Two of these keep a tall cabinet from tipping away from the wall. Each joins the cabinet's top board to the wall. Datum: the line where the wall meets the level of the board's upper face.

- The board has two screws, 4 mm with 10 mm washer heads, 20 mm apart across the bracket and 45 mm from its rear edge.
- Skirting boards hold the cabinet 0 to 18 mm off the wall.
- One 5 mm wall screw with a 12.5 mm washer head is driven with the cabinet already in place, by a screwdriver with a 50 mm handle lying over the top.
- The cabinet is levelled after the wall screw is in, and may rise by 10 mm.
- Forward pull on the cabinet: 100 N per bracket.
- Dry room; the bracket can be seen from above.
- 400 a year.

A 50 mm screwdriver handle needs the wall screw at least 25 mm above the board. I turn the leg upwards and set the screw at 31 mm.

The cabinet rises after that screw is in, so the leg has an upright slot, 6 mm wide with 14 mm of travel. From 31 mm it allows 12 mm of rise and 2 mm of fall. Two slots in the arm, 5 mm wide with 20 mm of travel, take up the skirting board. They lie along the pull, so the tightened screws hold by friction; if they slip, the slots' ends stop the cabinet.

The bracket is 3 mm S235, 40 mm wide, with a 75 mm arm and a 44 mm leg. At the slot's upper end the pull has a lever of 33 mm, and the slot leaves 40 - 6 = 34 mm of the leg's width, so the bending stress is 100 x 33/(34 x 3²/6) = 65 MPa, against a yield of 235 MPa.

Laser cutting makes the outline and slots together, and one bend on a press brake, 3 mm inside radius, finishes the shape. Even at the slot's lower end the screw head stays clear of the bend. Corners are rounded to 4 mm, and zinc plating keeps off rust.

The model, in CadQuery:

```python
"""Wall bracket. Origin: where the arm's underside meets the wall."""

import cadquery as cq

BRACKET_W = 40
BRACKET_T = 3
BRACKET_R = 3
BRACKET_ARM = 75
BRACKET_LEG = 44
BRACKET_CORNER = 4
SLOT_X, SLOT_Y, SLOT_W, SLOT_TRAVEL = 10, -45, 5, 20  # the arm's slots span a skirting board
WALL_SLOT_Z, WALL_SLOT_W, WALL_SLOT_TRAVEL = 26, 6, 14  # the leg's upright slot follows the levelling feet
BOTH = (-1, 1)

t = BRACKET_T
bracket = (
    cq.Workplane("YZ")
    .moveTo(-BRACKET_ARM, 0)
    .lineTo(-(BRACKET_R + t), 0)
    .tangentArcPoint((0, BRACKET_R + t), relative=False)
    .lineTo(0, BRACKET_LEG)
    .lineTo(-t, BRACKET_LEG)
    .lineTo(-t, t + BRACKET_R)
    .tangentArcPoint((-t - BRACKET_R, t), relative=False)
    .lineTo(-BRACKET_ARM, t)
    .close()
    .extrude(BRACKET_W / 2, both=True)
    .edges("(|Z and <Y) or (|Y and >Z)")
    .fillet(BRACKET_CORNER)
)
arm_slots = (
    cq.Workplane("XY")
    .pushPoints([(s * SLOT_X, SLOT_Y - SLOT_TRAVEL / 2) for s in BOTH])
    .slot2D(SLOT_TRAVEL + SLOT_W, SLOT_W, 90)
    .extrude(t)
)
wall_slot = (
    cq.Workplane("XZ")
    .center(0, WALL_SLOT_Z)
    .slot2D(WALL_SLOT_TRAVEL + WALL_SLOT_W, WALL_SLOT_W, 90)
    .extrude(t)
)

result = bracket.cut(arm_slots).cut(wall_slot)
```
